Design the closing plate for the idler end of a linear axis. Heights are from the base's underside, sides from its centreline, depths from its end face.

- Base: 48 mm wide inside above a floor at 7, top slot 39 wide, top at 63. Outside it is 80 wide up to 36, 54 above that and 57 from 53.5 up. M4 threads 33.5 to each side, at 7 and 30.
- A sliding block inside holds the belt's idler. Two M4 bolts, 15 to each side at 41.5 high, draw it outward against 240 N. An M5 screw midway between them must jam it.
- An M8 bolt on the centreline at 17.5 high stops a runaway slider with 1.6 kN. Its position must be adjustable.
- Each side of the base has a nut slot at 58.3 high, with its room between 24.5 and 27.3 from the centreline. Square nuts, 5.5 x 1.8 mm, must go in with the plate fitted.
- A cover strip ends at 63 high and needs two M3 threads, 5 mm in and 15 to each side.
- Nothing may stand above the base's top.
- Yearly need: 300.

The belt is tensioned with the plate in place, so the plate is mostly a carrier for screws. It is milled from 6061-T6, 13 mm thick, and its top is level with the base at 63 mm.

The tension bolts pass through clearance holes. Their counterbores are 4.5 mm deep, which sinks the 4 mm heads. The jamming screw has an M5 thread between them. The stop bolt's M8 thread runs through the plate and a 4 mm spigot, so it has 17 mm of length, and its setting doesn't depend on the belt's tension. The spigot also centres the plate in the base with 0.15 mm of play.

A pocket on each side, 7 mm deep and 5.8 mm high, opens outward in front of the nut slot, so a 5.5 mm nut can be put in there and pushed along. A 10 mm tongue fills the top slot and carries the strip's two threads.

CAD program (CadQuery, mm):

```python
"""Far plate."""

import cadquery as cq

CLEAR = {2.5: 2.9, 3: 3.4, 4: 4.5, 5: 5.5}  # ISO 273 medium
M4_CBORE = 8
BREAK = 0.4
SIDES = (-1, 1)
BASE_H = 63
WALL_W, BAND_W, BAND_Z = 54, 57, 53.5
FLOOR_Z = 7
CAVITY_W = 48
MOUTH_W = 39
NUT_SLOT_Z = 58.3
NUT_LIP = 1.2
NUT_ROOM_H, NUT_ROOM_DEEP = 5.8, 2.8  # takes DIN 562 M3 square nuts
END_SCREWS = [(s * 33.5, z) for s in SIDES for z in (7, 30)]
BALL_Z = 17.5
SMALL_R = 1.6
STRIP_CLAMP_L = 10
STRIP_SCREW_Y = 15
PLATE_T, PLATE_W, PLATE_FOOT, PLATE_LEDGE_Z, PLATE_CORNER, PLATE_R = 13, 79, 1, 36.5, 1, 2.5
PLATE_CBORE_DEEP = 6
TONGUE_T, SPIGOT_TOP, SPIGOT_PLAY, FAR_SPIGOT_L = 6, 26, 0.15, 4
NUT_ENTRY_L, NUT_ENTRY_Y = 7, BAND_W / 2 - NUT_LIP - NUT_ROOM_DEEP
STOP_BOLT_D = 8
AXIS_Z = 41.5
TENSION_Y = 15
TENSION_CBORE_DEEP = 4.5


def both_halves(half):
    """A symmetric outline from its right half, drawn upward."""
    return [*half, *[(-u, v) for u, v in reversed(half)]]


side, wall, band, c = PLATE_W / 2, WALL_W / 2, BAND_W / 2, PLATE_CORNER
PLATE_OUTLINE = both_halves([(side - c, PLATE_FOOT), (side, PLATE_FOOT + c), (side, PLATE_LEDGE_Z - c), (side - c, PLATE_LEDGE_Z),
                             (wall, PLATE_LEDGE_Z), (wall, BAND_Z - (band - wall)), (band, BAND_Z),
                             (band, BASE_H - c), (band - c, BASE_H)])

SPIGOT_HALF, SPIGOT_FOOT, TONGUE_W = CAVITY_W / 2 - SPIGOT_PLAY, FLOOR_Z + SPIGOT_PLAY, MOUTH_W - 4 * SPIGOT_PLAY
SPIGOT_OUTLINE = both_halves([(SPIGOT_HALF - 2, SPIGOT_FOOT), (SPIGOT_HALF, SPIGOT_FOOT + 2), (SPIGOT_HALF, SPIGOT_TOP)])

body = (
    cq.Workplane("YZ")
    .polyline(PLATE_OUTLINE)
    .close()
    .extrude(-PLATE_T)
    .edges("|X")
    .filter(lambda e: abs(abs(e.Center().y) - wall) < 0.01 and e.Center().z < BAND_Z)
    .fillet(PLATE_R)  # the cutter's corner
    .faces("<X")
    .edges()
    .chamfer(BREAK)
)

spigot = (
    cq.Workplane("YZ")
    .polyline(SPIGOT_OUTLINE)
    .close()
    .extrude(FAR_SPIGOT_L)
    .faces(">X")
    .edges()
    .chamfer(BREAK)
)

tongue = (
    cq.Workplane("XY", origin=(0, 0, BASE_H - TONGUE_T))
    .box(STRIP_CLAMP_L, TONGUE_W, TONGUE_T, centered=(False, True, False))
    .faces(">Z")
    .workplane(centerOption="CenterOfMass")
    .pushPoints([(0, s * STRIP_SCREW_Y) for s in SIDES])
    .hole(3)
)

# nuts are fed into the side slots here
nut_entries = (
    cq.Workplane("YZ")
    .pushPoints([(s * (NUT_ENTRY_Y + NUT_ROOM_H), NUT_SLOT_Z) for s in SIDES])
    .rect(2 * NUT_ROOM_H, NUT_ROOM_H)
    .extrude(-NUT_ENTRY_L)
    .edges("|X")
    .fillet(SMALL_R)
)

back = cq.Workplane("ZY", origin=(-PLATE_T, 0, 0))
plate = (
    body.union(spigot)
    .union(tongue)
    .cut(nut_entries)
    .copyWorkplane(back)
    .pushPoints([(z, y) for y, z in END_SCREWS])
    .cboreHole(CLEAR[4], M4_CBORE, PLATE_CBORE_DEEP)
    .copyWorkplane(back)
    .pushPoints([(AXIS_Z, s * TENSION_Y) for s in SIDES])  # for the tension bolts
    .cboreHole(CLEAR[4], M4_CBORE, TENSION_CBORE_DEEP)
    .copyWorkplane(back)
    .pushPoints([(AXIS_Z, 0)])  # for the lock screw
    .hole(5)
    .copyWorkplane(back)
    .pushPoints([(BALL_Z, 0)])  # for the stop bolt
    .hole(STOP_BOLT_D)
)

result = plate
```
